We need a carrier for the valve drive of a syringe pump. Zero is the motor's front face, on its axis.

The motor weighs 0.56 kg: 22 mm pilot, M4 threads on a 41 mm square. The frame's front plate is 56.5 ahead, with M2.5 screws coming through at ±25.7 sideways and ±9 in height. Between them sits a gear case, 32 wide, from 17 above the axis to 34 below, starting 2 ahead. Its M2.5 threads are at ±12 sideways, 13 above and 30 below, and open toward the motor. A 36 mm disc turns at 39.85. An optical switch reads it from one side: ears 21.5 from the axis, M2.5 screws 19 apart, body 12.3 x 6.3. Reaction torque reaches 2.5 N m. Stay within 26 above the axis and 29 to either side. Quantity: 500 a year.

Everything here hangs between two parallel faces 56.5 mm apart, so a hat section suits it: a motor plate, two legs and two outturned feet, laser-cut and bent from 2 mm S235.

The legs' outer faces are 21.5 mm from the axis. The switch then screws straight onto one of them through a window, and the disc keeps 1.5 mm inside. At 2.5 N m each leg takes 2,500/41 = 61 N. Over 56 mm, on 2 x 28.5²/6 = 271 mm³, that is 13 MPa.

The legs are only 28.5 mm high, which leaves the four M4 screws open to a driver from the front. Relief slots separate the motor's ears from the bends. A tongue reaches down behind the gear case, and the case's screws are countersunk so that the motor seats flat. The feet's holes start 1.2 mm from the bend, and the switch's front hole 2.1 mm. Cut in the flat they would be drawn out of round, so these are drilled and tapped M2.5 after bending.

The model, in CadQuery:

```python
"""Valve bracket. A hat section; the motor bears on z = 0."""

import math
import cadquery as cq

PLATE = 6.35  # front plate
FRAME_M = 2.5  # thread of the frame's screws
SINK_D = 5.7  # countersink for ISO 10642 M2.5
VALVE_MOTOR = dict(side=50.8, length=54.5, flange=4.6, front=11, rear=14, notch=18, flat=14.3, pattern=41, thread=4, pilot=22, boss=3.5, shaft=12.5, shaft_d=5)
VALVE_MOTOR_SCREWS = [(sx * VALVE_MOTOR["pattern"] / 2, sy * VALVE_MOTOR["pattern"] / 2) for sy in (1, -1) for sx in (-1, 1)]
BRACKET_L, BRACKET_T, BRACKET_R = 56.5, 2, 2
BRACKET_W, BRACKET_H, LEG_H = 57, 52, 28.5
LEG_Y = 21.5  # outer face of the legs
RELIEF_W = 1.5  # between ears and legs, wide enough for the laser
RELIEF_IN = 1  # how far the relief runs past the bend
BRACKET_HOLE = VALVE_MOTOR["pilot"] + 0.4
BRACKET_SCREWS = [(sy * 25.7, sz * 9) for sz in (1, -1) for sy in (-1, 1)]
VALVE_MOTOR_X = -PLATE - BRACKET_L
CASE_W, CASE_UP, CASE_DOWN, CASE_R = 32, 17, 34, 4
CASE_L = 19
CAVITY_L = 15.5
NOSE_L = 9
COVER_T = 3
CASE_SCREWS = [(s * (CASE_W / 2 - CASE_R), y) for y in (CASE_UP - CASE_R, CASE_R - CASE_DOWN) for s in (-1, 1)]
CASE_X = VALVE_MOTOR_X + BRACKET_T + COVER_T
BUSH_T = 1
BUSH_SINK = 2.5
END_FLOAT = 0.2
WHEEL_L = 8
WHEEL_X = CASE_X + CAVITY_L + BUSH_SINK - BUSH_T - END_FLOAT - WHEEL_L
WHEEL_RECESS = 2
WHEEL_DRAW = 0.2
HEX_L = WHEEL_L - WHEEL_RECESS - WHEEL_DRAW
VALVE_SHAFT_X = WHEEL_X + WHEEL_L - HEX_L
JOURNAL_L = CASE_L + NOSE_L - CAVITY_L - BUSH_SINK + 2 * BUSH_T + 2 * END_FLOAT
THRUST_L = 1.4
DISC_SEAT_L = 4
DISC_SEAT_END = HEX_L + JOURNAL_L + THRUST_L + DISC_SEAT_L
THIN = 0.5  # the disc
FORK_M = 2.5
INDEX_X = VALVE_SHAFT_X + DISC_SEAT_END + THIN / 2
FORK_W = 6.3
FORK_PITCH = 19
FORK_BODY = 12.3
WINDOW_L, WINDOW_W = FORK_BODY + 0.5, FORK_W + 0.5
CLEAR = {2: 2.4, 2.5: 2.9, 3: 3.4, 4: 4.5, 5: 5.5}

BEND_X = LEG_Y - BRACKET_T - BRACKET_R  # where the legs leave the motor plate
FORK_UP = INDEX_X - VALVE_MOTOR_X  # the optical switch's place along the leg at +x


def motor_plate(t):
    """The bracket's flat part: four ears for the motor, a tongue for the gear case, and a bay for each leg."""
    ears = cq.Workplane("XY").rect(BRACKET_W, BRACKET_H).extrude(t).edges("|Z").fillet(BRACKET_R)
    tongue = cq.Workplane("XY").rect(CASE_W, CASE_DOWN).extrude(t).edges("|Z").fillet(CASE_R)
    bays = (
        cq.Workplane("XY")
        .pushPoints([(s * (BEND_X + BRACKET_W / 2), 0) for s in (-1, 1)])
        .rect(BRACKET_W, LEG_H)
        .extrude(t)
    )
    reliefs = (
        cq.Workplane("XY")
        .pushPoints([(sx * (BEND_X - RELIEF_IN - RELIEF_W / 2 + BRACKET_W / 4), sy * (LEG_H + RELIEF_W) / 2) for sx in (-1, 1) for sy in (-1, 1)])
        .slot2D(BRACKET_W / 2, RELIEF_W)
        .extrude(t)
    )
    holes = (
        cq.Workplane("XY")
        .circle(BRACKET_HOLE / 2)
        .pushPoints(VALVE_MOTOR_SCREWS)
        .circle(CLEAR[VALVE_MOTOR["thread"]] / 2)
        .extrude(t)
    )
    return ears.union(tongue.translate((0, -CASE_DOWN / 2, 0))).cut(bays).cut(reliefs).cut(holes)


t, r, inner, foot = BRACKET_T, BRACKET_R, LEG_Y - BRACKET_T, BRACKET_L - BRACKET_T
mid_in, mid_out = r * math.sqrt(0.5), (r + t) * math.sqrt(0.5)  # to the middle of the bends

legs = (
    cq.Workplane("XZ")
    .moveTo(BEND_X, t)
    .lineTo(BEND_X, 0)
    .threePointArc((BEND_X + mid_out, t + r - mid_out), (LEG_Y, t + r))
    .lineTo(LEG_Y, foot - r)
    .threePointArc((LEG_Y + r - mid_in, foot - r + mid_in), (LEG_Y + r, foot))
    .lineTo(BRACKET_W / 2, foot)
    .lineTo(BRACKET_W / 2, BRACKET_L)
    .lineTo(LEG_Y + r, BRACKET_L)
    .threePointArc((LEG_Y + r - mid_out, foot - r + mid_out), (inner, foot - r))
    .lineTo(inner, t + r)
    .threePointArc((BEND_X + mid_in, t + r - mid_in), (BEND_X, t))
    .close()
    .extrude(LEG_H / 2, both=True)
    .mirror("YZ", union=True)
)

# for the optical switch
fork = (
    cq.Workplane("YZ", origin=(inner, 0, FORK_UP))
    .rect(WINDOW_W, WINDOW_L)
    .pushPoints([(0, s * FORK_PITCH / 2) for s in (-1, 1)])
    .circle(FORK_M / 2)
    .extrude(t)
)
frame_holes = (
    cq.Workplane("XY", origin=(0, 0, foot))
    .pushPoints(BRACKET_SCREWS)
    .circle(FRAME_M / 2)
    .extrude(t)
)

bracket = motor_plate(t).union(legs).cut(fork).cut(frame_holes)

# countersunk from below, where the workplane's y points to -y
result = (
    bracket.faces("<Z")
    .workplane(origin=(0, 0, 0))
    .pushPoints([(x, -y) for x, y in CASE_SCREWS])
    .cskHole(CLEAR[FRAME_M], SINK_D, 90, depth=t)
)
```
